This plate closes the left end of a mower's electrics box, which holds lead-acid batteries and warm motor drivers and so must breathe. Datum: x forward, z up from the ground. The box's folded floor runs at z = 284 from x = -510 to -385, steps up to 336 and runs on to x = -337; the plate is welded to its end. A removable lid fits over the plate: its outer surface is at z = 476, slopes down at 40° from x = -424 to (-512, 402), then drops straight. The lid is 2 mm thick with 2 mm inside bends, and its M6 screw enters at (-354, 461). Two 60 mm slots in the lid's front bend let the batteries' hydrogen out at the top. A charging socket with a 23.6 mm barrel and two M4 screws 44 mm apart must be reachable from this side. Rain falls on it, and fingers must stay out. 1,000 a year.

The plate follows the box's section: floor, step, front, top and slope. It carries little load, so 2 mm S235 is enough, laser cut with no bends. Along the lid it stays 4 mm inside the lid's outer surface. That is the lid's thickness plus its bend radius, so the lid drops on without riding on its bends.

Air passes through a ring of 14 slots, centred at (-434, 362), at the height of batteries and drivers. They widen from 2.2 to 8.4 mm, too narrow for a finger, and with the 8 mm hole in their middle open about 2,500 mm². At least 3.6 mm of metal stays between them. Hydrogen rises past the ring, whose top is at z = 408, and leaves by the lid's slots.

Bare slots would not keep rain out: when the mower stands across a slope with this side uphill, it would fall straight in, onto a motor driver. So a hood of 2 mm sheet is welded on outside, a strip bent to an arch and closed by a flat face. Its seams are welded tight, so that water running down the plate can't creep behind it. It is 98 mm wide and 26 mm deep inside, arched closely round the ring's top to clear the socket, and open only at the bottom, at z = 306. Its middle is at x = -436, 2 mm behind the ring's, so that its front side stands on the plate, flush with the edge at x = -385. Its mouth of about 2,550 mm² passes as much air as the slots.

The socket's 24 mm hole is at (-400, 428), above the vent with 16 mm of plate between; the hood stays 12 mm from it. Two 5.4 mm holes beside it and one of 8.7 mm for the lid's screw take clinch nuts, because 2 mm sheet is too thin to tap.

CAD program (CadQuery, mm):

```python
"""Left box end, drawn flat: x is the brief's x, y is the brief's z, and +z points into the box. The sheet's middle is z = 0."""

import math
import cadquery as cq

COVER_T = 2
CLINCH_HOLE = {4: 5.4, 6: 8.7}
WALL_TOP = 336
REAR_MEMBER_X = -385
BOX_TOP = 476
BOX_BOTTOM = 284
BOX_FRONT = -337
BOX_REAR = -512
SLOPE_TOP_X, SLOPE_ANGLE = -424, 40
SLOPE_Z = BOX_TOP - (SLOPE_TOP_X - BOX_REAR) * math.tan(math.radians(SLOPE_ANGLE))
LID_SCREW = (-354, 461)
VENT_AT, VENT_R, VENT_SLOTS = (-434, 362), 46, 14
RAIN_HOOD_X, RAIN_HOOD_W, RAIN_HOOD_DEPTH, RAIN_HOOD_BOTTOM = -436, 98, 26, 306  # width and depth are inside
SOCKET_AT = (-400, 428)
SOCKET_HOLE = 24
SOCKET_SCREW = 22


def hood_arch(half, depth):
    """The rain hood's arch from foot to foot, at half its width, standing out from the sheet's outside."""
    left, right, spring = RAIN_HOOD_X - half, RAIN_HOOD_X + half, VENT_AT[1]
    return (
        cq.Workplane("XY", origin=(0, 0, -COVER_T / 2))
        .moveTo(left, RAIN_HOOD_BOTTOM)
        .lineTo(left, spring)
        .threePointArc((RAIN_HOOD_X, spring + half), (right, spring))
        .lineTo(right, RAIN_HOOD_BOTTOM)
        .close()
        .extrude(-depth)
    )


socket = True

inset, corner = 4, 4 * math.tan(math.radians(SLOPE_ANGLE / 2))

# Corners of the sheet: x, y, radius
corners = [
    (BOX_REAR + inset, BOX_BOTTOM, 2),
    (REAR_MEMBER_X, BOX_BOTTOM, 3),
    (REAR_MEMBER_X, WALL_TOP, 2),
    (BOX_FRONT, WALL_TOP, 3),
    (BOX_FRONT, BOX_TOP - inset, 2),
    (SLOPE_TOP_X + corner, BOX_TOP - inset, 3),
    (BOX_REAR + inset, SLOPE_Z - inset * math.tan(math.radians(45 - SLOPE_ANGLE / 2)), 3),
]
end = cq.Workplane("XY").polyline([(x, y) for x, y, r in corners]).close().extrude(COVER_T / 2, both=True)
for x, y, r in corners:
    end = end.edges(cq.selectors.NearestToPointSelector((x, y, 0))).fillet(r)

# Vent: a round hole with slots fanned out about it
slot = (
    cq.Workplane("XY")
    .polyline([(13, -1.1), (VENT_R, -4.2), (VENT_R, 4.2), (13, 1.1)])
    .close()
    .extrude(COVER_T, both=True)
)
for k in range(VENT_SLOTS):
    end = end.cut(slot.rotate((0, 0, 0), (0, 0, 1), 90 + k * 360 / VENT_SLOTS).translate((*VENT_AT, 0)))
end = end.pushPoints([VENT_AT]).circle(4).cutThruAll()

end = end.pushPoints([LID_SCREW]).circle(CLINCH_HOLE[6] / 2).cutThruAll()
if socket:
    end = end.pushPoints([SOCKET_AT]).circle(SOCKET_HOLE / 2).cutThruAll()
    end = (
        end.pushPoints([(SOCKET_AT[0] + dx, SOCKET_AT[1]) for dx in (SOCKET_SCREW, -SOCKET_SCREW)])
        .circle(CLINCH_HOLE[4] / 2)
        .cutThruAll()
    )

# The rain hood, welded on outside: a bent strip and the flat face that closes it
half = RAIN_HOOD_W / 2
hood = hood_arch(half + COVER_T, RAIN_HOOD_DEPTH + COVER_T).cut(hood_arch(half, RAIN_HOOD_DEPTH))

result = end.union(hood)
```
